Under each side of a 40 kg indoor robot, a sprung wheel arm swings on a shoulder screw (12 × 40 mm, thread M10 × 16), and this part holds that screw to the underside of a 6 mm base plate. From the middle of its seat, x outboard, the plate has 6.6 mm holes at x ±16, y ±15, a reamed 6.02 mm hole at x 0, y 15 and a 6.04 × 8 mm slot at x 0, y -15; the screw's axis runs along x, 18 mm below the plate, the arm's bush flange runs against the part at x 24, and 28.2 mm of shoulder stays outside. The screw brings up to 300 N vertically, 90 N fore and aft and about 10 N m about the fore-and-aft axis; nothing may hang more than 33 mm below the plate, and 240 are needed a year.

The screw overhangs, so its shoulder needs a deep, square seat. I saw a 48 mm length from 45 × 30 flat bar in 6061 and machine the thrust face, the 12 mm bore and its thread in one setting, so the bore is square to the face that the flange rubs on.

The bore is 11.8 mm deep: the 40 mm shoulder less the 28.2 mm outside. M10 is tapped for 19 mm beyond, more than the screw's 16.

Four M6 threads, 13 mm deep, hold the block up. Where the 300 N pulls down, at the middle of the shoulder outside, it acts 62 mm from the block's inboard edge, which is 18.6 N m. With the 10 N m added, 28.6 N m pries over 40 mm, from that edge to the farther pair of screws, which is about 360 N each and still little for an M6. Two 6 mm dowels, pressed into 5.98 mm holes, set the arm's direction; in the plate one stands in the round hole, and the other, in the slot, only stops turning. Screws and dowels pass the pin's bore with 6 mm of metal between. At 30 mm high the block keeps within its 33 mm.

CAD program (CadQuery, mm):

```python
"""Pivot block."""

import cadquery as cq

DOWEL_D = 6
PLATE_Z = 70
GEAR_X = 218
CARRIAGE_T = 24
ARM_Z = 52
PIN_D, PIN_L, PIN_THREAD, PIN_THREAD_L, PIN_PLAY = 12, 40, 10, 16, 0.1  # ISO 7379
BUSH_FLANGE = (20, 2)
PIN_X = GEAR_X + CARRIAGE_T + BUSH_FLANGE[1] + PIN_PLAY
BLOCK_X, BLOCK, BLOCK_PITCH = GEAR_X - BUSH_FLANGE[1] - PIN_PLAY, (48, 45, 30), (32, 30)
METRIC = {3: (0.5, 3.4, 2.5, 5.5), 4: (0.7, 4.5, 3, 7), 5: (0.8, 5.5, 4, 8.5), 6: (1, 6.6, 5, 10), 8: (1.25, 9, 6, 13), 10: (1.5, 11, 8, 16)}
TAP_DRILL = {3: 2.5, 4: 3.3, 5: 4.2, 6: 5, 8: 6.8, 10: 8.5}


def drill_depth(size, depth):
    return depth + 4 * METRIC[size][0]


LEAD_IN = 0.5
PIN_SINK, PIN_TAP, BLOCK_TAP = PIN_L - PIN_X + BLOCK_X, PIN_THREAD_L + 3, 13
DOWEL_SINK, DOWEL_PRESS = 7, DOWEL_D - 0.02

mouth = (BLOCK[0] / 2, 0, ARM_Z - PLATE_Z)
block = (
    cq.Workplane("XY", origin=(0, 0, -BLOCK[2]))
    .box(*BLOCK, centered=(True, True, False))
    .faces(">X")
    .workplane(origin=mouth)
    .cboreHole(PIN_THREAD, PIN_D, PIN_SINK, PIN_SINK + PIN_TAP)
    .faces(">X")
    .workplane(origin=mouth)
    .hole(TAP_DRILL[PIN_THREAD], drill_depth(PIN_THREAD, PIN_SINK + PIN_TAP))
    .faces(">X")
    .edges("%CIRCLE")
    .chamfer(LEAD_IN)
)
block = (
    block.faces(">Z")
    .workplane(origin=(0, 0, 0))
    .rarray(*BLOCK_PITCH, 2, 2)
    .cboreHole(TAP_DRILL[6], 6, BLOCK_TAP, drill_depth(6, BLOCK_TAP))
    .faces(">Z")
    .workplane(origin=(0, 0, 0))
    .rarray(*BLOCK_PITCH, 1, 2)
    .hole(DOWEL_PRESS, DOWEL_SINK + 2)
)

result = block
```
